We need the screw that turns a small gear's rotation into a slider's travel in a micro servo. Measure everything from the gear's outer face, which is flush with the screw's end.

- Gear: 0 to 1.25 mm, bore 0.55, pressed on.
- Plain bush: 1.6 to 3.0 mm, bore 0.70. The screw must float endwise here.
- Slider: threaded M1 x 0.25, working between 3.35 and 17.05 mm. The screw goes in through this thread, gear end first; its minor diameter is 0.73 mm.
- Ball bearing: 18.1 to 19.1 mm, bore 1.0, inner ring 1.7 across. It takes thrust both ways.
- Nut: M1 x 0.25, 19.1 to 20.7 mm, relieved for its first 0.55 mm, with 0.5 mm of thread free behind it.

Thrust reaches 2.1 N, with a 7 N mm tilting moment from the slider, at up to 25,000 rpm. Rooms may be damp. Yearly need: 100,000.

The tilting moment picks the material. On the 0.69 mm thread root, 7 N mm gives about 220 N/mm², too much for annealed 304. Cold heading and thread rolling harden the wire, waste almost none of it and suit 100,000 a year. The steel also resists damp.

Diameters step so that the screw can pass through the slider: a 0.60 mm knurled seat for the gear, then a 0.68 mm journal, both below 0.73 mm. The journal runs to 3.15 mm, so the bush never touches thread.

A collar 1.5 mm across and 0.3 mm thick backs the bearing's inner ring without reaching past it. The ring's seat is ground, and at 0.9 mm is shorter than the 1.0 mm ring, so the nut clamps the ring and not a shoulder. Plain lengths, 0.84 mm across, beside the collar and before the nut's thread give the rolling dies room to run out. Overall length is 21.4 mm.

The model, in OpenSCAD:

```openscad
// Leadscrew.

$fn = 96;

GEAR_FACE = 1.0;
GEAR_Y = -10.2;
GEAR_HUB_L = 0.25;
LEAD_IN = 0.1;
THREAD_D = 1.0;  // M1 x 0.25
PITCH = 0.25;
SCREW_L = 21.4;
BLANK_D = THREAD_D - 0.65 * PITCH;
RUN_OUT = 0.4;  // left unrolled before a shoulder
SEAT_D = 0.6;  // knurled gear seat
SEAT_L = GEAR_FACE + GEAR_HUB_L;
JOURNAL_D = 0.68;
JOURNAL_L = 1.9;
BEARING_BORE = 1;
BEARING_W = 1;
BEARING_Y = 7.9;
COLLAR_D = 1.5;
COLLAR_L = 0.3;
RING_SEAT_L = BEARING_W - 0.1;  // the inner ring's seat is ground to h5
SHOULDER = BEARING_Y - GEAR_Y;  // this and the two threads count from the screw's gear end
LEAD_THREAD = [SEAT_L + JOURNAL_L + 0.15, SHOULDER - COLLAR_L - RUN_OUT];
NUT_THREAD = [SHOULDER + RING_SEAT_L + RUN_OUT, SCREW_L];

// Gear seat, journal, lead thread, collar, the inner ring's seat and the nut's thread.
module leadscrew_profile() {
    seat = SEAT_D / 2;
    collar = COLLAR_D / 2;
    thread = THREAD_D / 2;
    blank = BLANK_D / 2;
    journal = JOURNAL_D / 2;
    ring_seat = BEARING_BORE / 2;
    ring_end = SHOULDER + RING_SEAT_L;

    polygon([
        [0, 0], [seat - LEAD_IN, 0], [seat, LEAD_IN], [seat, SEAT_L],
        [journal, SEAT_L], [journal, SEAT_L + JOURNAL_L],
        [thread, LEAD_THREAD[0]], [thread, LEAD_THREAD[1]],
        [blank, LEAD_THREAD[1] + LEAD_IN], [blank, SHOULDER - COLLAR_L],
        [collar, SHOULDER - COLLAR_L], [collar, SHOULDER],
        [ring_seat, SHOULDER], [ring_seat, ring_end],
        [blank, ring_end + LEAD_IN], [blank, NUT_THREAD[0] - LEAD_IN],
        [thread, NUT_THREAD[0]], [thread, NUT_THREAD[1] - 2 * LEAD_IN],
        [thread - 2 * LEAD_IN, NUT_THREAD[1]], [0, NUT_THREAD[1]]
    ]);
}

rotate_extrude()
    leadscrew_profile();
```
